The lifting deck of our robot carries a skirt that closes the gap below it. This is the skirt's rear panel, 400 a year.

Heights count down from the lowered deck's underside. The deck rises by 100 mm. The skirt slides through a slot in a fixed 3 mm cover, whose top is at 38 mm and underside at 41. It must never leave the slot, and must offer no ledge to a finger. An electronics tray lies at 144 mm. A sensor lead, 3 mm thick, runs on it under the panel, 44 mm right of the middle.

The side panels are 1.5 mm thick, with outer faces 484 mm apart. The deck has wide holes for M4 screws 100 mm either side of the middle, 20 mm inside the panel's face. Fuses must be reached through a flush door, from 52 to 186 mm right of the middle and up to 84 mm. It carries only its own weight and knocks. A frame, welded to the panel's back round the doorway, holds the door.

Slot and tray settle the height. The lower edge lies at 140 mm: raised by 100 it is level with 40, still inside the cover's 38 to 41, and lowered it clears the tray by 4 mm.

I laser-cut and fold it from 1.5 mm 5052 aluminium, which bends well and adds little to the moving deck. The face is smooth. A 28 mm flange turns inwards at the top and lies under the deck, with holes for two M4 clinch nuts. The panel is 481 mm long, to fit between the side panels, and its flange is mitred so that all flanges lie in one plane. The corners are relieved at the bend.

The doorway is open at the bottom edge, 134 mm wide. Beside it a step of 1 mm lifts the edge over the sensor lead. At 139 mm the step's edge clears the lead, whose top is at 141, by 2 mm, and raised by 100 it stays 1 mm inside the slot. A step of 2 mm would be too much: its edge would lie at 138 mm, so raised by 100 it would be level with the cover's top at 38, and no longer inside the slot. The door and its frame are pieces of their own, which the model leaves out. They must stay in the slot too, so I ask their designer to bring the lower edges of both down by 1 mm, from 138 to 139 mm. The panel is welded to its neighbours and painted.

The model, in CadQuery:

```python
"""Rear skirt. z counts up from the ground, and the lowered deck's underside is at 346. The outer face lies on x = 0.
+y is the robot's right; DOOR_X and REAR_LEAD_X are negative to the right, and change sign in the cut."""

import cadquery as cq

SIDES = (-1, 1)
DECK_Z = 355
MAT_T = 4
SKIRT_X = 242
SKIRT_Z, SKIRT_T, SKIRT_FLANGE = 206, 1.5, 28  # fully raised, this edge and the step's, at DOOR_Z[0], are still inside the cover's slot
DOOR_X = (-186, -52)
DOOR_Z = (207, 262)
DECK_T = 5
DECK_UNDER = DECK_Z - MAT_T - DECK_T
SKIRT_SCREW_X = 100
SKIRT_SCREW_IN = 20
REAR_LEAD_X = -44
CLINCH = {3: (4.2, 6.3, 1.5), 4: (5.4, 7.9, 2), 6: (8.7, 11, 4)}  # hole, body, height

length = 2 * (SKIRT_X - SKIRT_T)
screws = (-SKIRT_SCREW_X, SKIRT_SCREW_X)
doorway = True

bend = 2 * SKIRT_T
panel = (
    cq.Workplane("XZ")
    .moveTo(0, SKIRT_Z)
    .lineTo(0, DECK_UNDER - bend)
    .tangentArcPoint((-bend, DECK_UNDER), relative=False)
    .lineTo(-SKIRT_FLANGE, DECK_UNDER)
    .lineTo(-SKIRT_FLANGE, DECK_UNDER - SKIRT_T)
    .lineTo(-bend, DECK_UNDER - SKIRT_T)
    .tangentArcPoint((-SKIRT_T, DECK_UNDER - bend), relative=False)
    .lineTo(-SKIRT_T, SKIRT_Z)
    .close()
    .extrude(length / 2, both=True)
)

for end in SIDES:
    mitre = (
        cq.Workplane("XY")
        .polyline([
            (-bend, end * length / 2),
            (-bend, end * (length / 2 - 4)),
            (-SKIRT_FLANGE, end * (length / 2 - SKIRT_FLANGE - 1)),
            (-SKIRT_FLANGE, end * length / 2),
        ])
        .close()
        .extrude(DECK_Z)
    )
    relief = cq.Workplane("XY").box(bend, 4, 3 * SKIRT_T).translate(
        (-bend / 2, end * (length / 2 - 2), DECK_UNDER - 3 * SKIRT_T / 2)
    )
    panel = panel.cut(mitre).cut(relief)

panel = (
    panel.faces(">Z")
    .workplane(origin=(0, 0, DECK_UNDER))
    .pushPoints([(-SKIRT_SCREW_IN, y) for y in screws])
    .hole(CLINCH[4][0])
)

if doorway:  # with a step over the rear lidar's lead
    step = REAR_LEAD_X + 10
    corners = [(DOOR_X[0], 0), (DOOR_X[0], DOOR_Z[1]), (DOOR_X[1], DOOR_Z[1]), (DOOR_X[1], DOOR_Z[0]), (step, DOOR_Z[0]), (step, 0)]
    door = (
        cq.Workplane("YZ")
        .polyline([(-x, z) for x, z in corners])
        .close()
        .extrude(-SKIRT_T)
        .edges("|X and >Z")
        .fillet(3)
        .edges(cq.selectors.NearestToPointSelector((-SKIRT_T / 2, -step, DOOR_Z[0])))
        .fillet(0.5)
    )
    panel = panel.cut(door)

result = panel
```
